Closes one end of the bore in a gas valve, keeps the valve's sleeve from moving endways and holds the rubber stop for its spool.

Sizes from the cap's joint face, on the bore's axis:
- The valve body's end is 45 mm square with a 28 mm bore and M6 threads at (±16, ±16). A gasket lies between.
- The sleeve's end lies 8.8 mm inside the bore; leave it a little float.
- The stop is a rubber disc, 16 mm across and 10 mm thick. Its free face must lie 7.3 mm inside. The spool's 11 mm nose strikes it, driven by 219 N.
- Gas at up to 8.6 bar acts on the whole bore: 530 N.
- Nothing may stand more than 14.2 mm outside the joint, where the rim of a pump chamber overhangs one side. A rib on the chamber leaves less near the middle of that side: 7.7 mm at the square's edge, and 0.44 mm more for each millimetre inward.
- Outdoor use. 4,000 a year.

At 4,000 a year, a small part with no undercuts suits die casting, to size and with its holes. A380 carries the 530 N easily over four screws.

The flange is a 45 mm square, 4.5 mm thick. A spigot 8.5 mm long enters the bore and ends 0.3 mm short of the sleeve, which is the float. It starts at 27.6 mm across and narrows with draft.

The stop sits in a pocket in the spigot. To put its free face at 7.3 mm, the pocket's floor has to lie 2.7 mm beyond the joint face, inside the flange. That would leave only 1.8 mm of metal, so the outside rises by 4 mm in a low pyramid and gives 5.8 mm behind the stop. Scallops at its corners make room for the screw heads.

The pocket is 16 mm at its mouth and narrows by draft, so it grips the rubber without glue.

The part in FreeCAD (millimetres):

```python
"""End cap."""

import math

import FreeCAD as App
import Part
from FreeCAD import Vector

DRAFT = 1.5
SLOPE = math.tan(math.radians(DRAFT))
CLEAR = {6: 6.6, 8: 9, 10: 11}
GASKET_GAP = 0.8


def pair(x, y):
    return [(x, y), (-x, y)]


def four(x, y):
    return pair(x, y) + pair(x, -y)


BARREL_X = 64
SQUARE = 45
END_CAP = 4.5
CAP_SCREWS = four(16, 16)
SHIFT = 13
SLEEVE_D = 28
SLEEVE_X = 56
SPOOL_X = 51
STOP_D, STOP_L, STOP_X = 16, 10, SPOOL_X + SHIFT / 2  # bumpers of the spool


def oblong(width, height, radius, z):
    x, y = width / 2, height / 2
    a, b = x - radius, y - radius
    up = Vector(0, 0, 1)
    return Part.Wire([
        Part.makeLine(Vector(x, -b, z), Vector(x, b, z)),
        Part.makeCircle(radius, Vector(a, b, z), up, 0, 90),
        Part.makeLine(Vector(a, y, z), Vector(-a, y, z)),
        Part.makeCircle(radius, Vector(-a, b, z), up, 90, 180),
        Part.makeLine(Vector(-x, b, z), Vector(-x, -b, z)),
        Part.makeCircle(radius, Vector(-a, -b, z), up, 180, 270),
        Part.makeLine(Vector(-a, -y, z), Vector(a, -y, z)),
        Part.makeCircle(radius, Vector(a, -b, z), up, 270, 360),
    ])


def tapered(size, radius, z, height, taper):
    """Square block with round corners that narrows upwards from the height z."""
    inset = height * math.tan(math.radians(taper))
    top = size - 2 * inset
    return Part.makeLoft(
        [oblong(size, size, radius, z), oblong(top, top, radius - inset, z + height)],
        True,
        True,
    )


def cones(points, z, bottom_radius, top_radius, height):
    """Upright cones that stand on the height z."""
    return [Part.makeCone(bottom_radius, top_radius, height, Vector(x, y, z)) for x, y in points]


CENTRE = [(0, 0)]

reach, floor = SLEEVE_X + 0.3 - BARREL_X - GASKET_GAP, STOP_X + STOP_L - BARREL_X - GASKET_GAP

crown = tapered(SQUARE - 2, 12, END_CAP, 4, 65).cut(cones(four(18, 18), END_CAP, 10, 11, 5))
plate = tapered(SQUARE, 1, 0, END_CAP, DRAFT)

# A spigot holds the sleeve in place and carries the bumper
spigot_r = SLEEVE_D / 2 - 0.2
spigot = cones(CENTRE, reach, spigot_r + reach * SLOPE, spigot_r, -reach)

# Cast holes that narrow from their mouths
depth = floor - reach
bumper_hole = cones(CENTRE, reach, STOP_D / 2, STOP_D / 2 - depth * SLOPE, depth)
screw_r = (CLEAR[6] + 0.3) / 2
screw_holes = cones(CAP_SCREWS, 0, screw_r - END_CAP * SLOPE, screw_r, END_CAP)

result = plate.fuse([crown] + spigot).cut(bumper_hole + screw_holes).removeSplitter()
Part.show(result)
```
